This is the handle-like middle of a heated writing tool; the machine grips it and the wires run through it. Datum: its lower end, z = 0, in mm.

- Nose piece: female thread M17 x 1 up to z = 7. The barrel's end face clamps a flange there, 16 in diameter with a 10.4 bore.
- Machine collar: bore 17, gripping from z = 13 to 59, with an M3 set screw.
- Lamp ring: bore 15.1, 5 long, resting on a shoulder at z = 84. A 3 mm lamp points outward inside it at z = 86.5, with its wires going inward.
- Cap: female thread M15 x 1, z 89 to 99; it holds the ring down.
- Four thin wires pass through.
- Loads: 10 N sideways at the point, 90 below the datum; 20 N tug on the cord, 87 above the ring's shoulder.
- Handled daily. 100 a year.

Both ends carry fine threads on a thin wall, and hands touch the outside, so the barrel is stainless steel, turned from tube and polished.

A 12 mm bore runs straight through. It leaves room for the wires and a broad end face to press on the flange. The body is 16.96 mm in diameter and slides in the 17 mm collar.

Above the shoulder the neck shrinks to 13.7 mm, which leaves a space under the ring for the lamp. A 3.1 mm hole lets the lamp through. This neck is the weakest place: a tug of 20 N at 87 mm gives 1,740 N mm over 104 mm³, or 17 MPa. Even if the hole triples that locally, it stays near 50 MPa.

The lower thread ends in a 2 mm undercut. There 10 N at the point gives about 4 MPa.

CAD program (build123d, mm):

```python
"""Barrel. Heights here count from the tool's point: the brief's datum, the lower end, lies at z = 90."""

from collections import namedtuple
from build123d import *

LEAD_IN = 0.4
BARREL = [(6, 90), (7.9, 90), (8.5, 90.6), (8.5, 97), (7.8, 97), (7.8, 99), (8.48, 99), (8.48, 174), (6.85, 174), (6.85, 180), (7.5, 180), (7.5, 186.4), (6.9, 187), (6, 187)]
LAMP_H = 176.5
Thread = namedtuple("Thread", "pitch clear counterbore key cap button flats nut")
METRIC = {2.5: Thread(0.45, 2.9, 5, 2, 4.5, 4.7, 5, 2), 3: Thread(0.5, 3.4, 6.5, 2.5, 5.5, 5.7, 5.5, 2.4), 4: Thread(0.7, 4.5, 8, 3, 7, 7.6, 7, 3.2),
          5: Thread(0.8, 5.5, 10, 4, 8.5, 9.5, 8, 4.7), 6: Thread(1, 6.6, 11, 5, 10, 10.5, 10, 5.2)}
SUNK_HEAD = 2.24  # ISO 10642, times the thread
Holes = namedtuple("Holes", "kind size face level points depth recess", defaults=[0])
WAYS = {"+X": (1, 0, 0), "-X": (-1, 0, 0), "+Y": (0, 1, 0), "-Y": (0, -1, 0), "+Z": (0, 0, 1), "-Z": (0, 0, -1)}
DOWNWARD = (Align.CENTER, Align.CENTER, Align.MAX)


def facing(way, x=0, y=0, z=0):
    """A place whose z looks that way."""
    return Plane((x, y, z), x_dir=(1, 0, 0) if way[1] == "Z" else (0, 0, 1), z_dir=WAYS[way]).location


def mouths(row):
    k = "XYZ".index(row.face[1])
    return [facing(row.face, *p[:k], row.level, *p[k:]) for p in row.points]


def drill(holes):
    for row in holes.values():
        d = METRIC[row.size].clear if row.kind in ("clear", "sunk", "counterbored") else row.size
        rim = {"sunk": SUNK_HEAD * row.size + 2 * row.recess, **dict.fromkeys(("reamed", "dowel", "seat"), d + 2 * LEAD_IN)}.get(row.kind)
        with Locations(*mouths(row)):
            Cylinder(d / 2, row.depth, align=DOWNWARD, mode=Mode.SUBTRACT)
            if row.kind == "tapped":
                pitch = METRIC[row.size].pitch
                Cylinder((d - pitch) / 2, row.depth + 2 * pitch, align=DOWNWARD, mode=Mode.SUBTRACT)
            if row.kind == "dowel":  # the drill goes deeper than the reamer
                Cylinder(d / 2 - 0.1, row.depth + 1, align=DOWNWARD, mode=Mode.SUBTRACT)
            if row.kind == "counterbored":
                Cylinder(METRIC[row.size].counterbore / 2, row.recess, align=DOWNWARD, mode=Mode.SUBTRACT)
            if rim:
                Cone(d / 2, rim / 2, (rim - d) / 2, align=DOWNWARD, mode=Mode.SUBTRACT)


def outline(points, mode=Mode.ADD):
    turning = sum(a[0] * b[1] - a[1] * b[0] for a, b in zip(points, points[1:] + points[:1]))
    Polygon(*(points if turning > 0 else points[::-1]), align=None, mode=mode)


def turned(section):
    """A round piece about z from its half section."""
    with BuildPart() as piece:
        with BuildSketch(Plane.XZ):
            outline(section)
        revolve(axis=Axis.Z)
    return piece.part


BARREL_HOLES = {"lamp": Holes("drilled", 3.1, "-Y", -7, [(0, LAMP_H)], 2)}

with BuildPart() as barrel:
    add(turned(BARREL))
    drill(BARREL_HOLES)

result = barrel.part
```
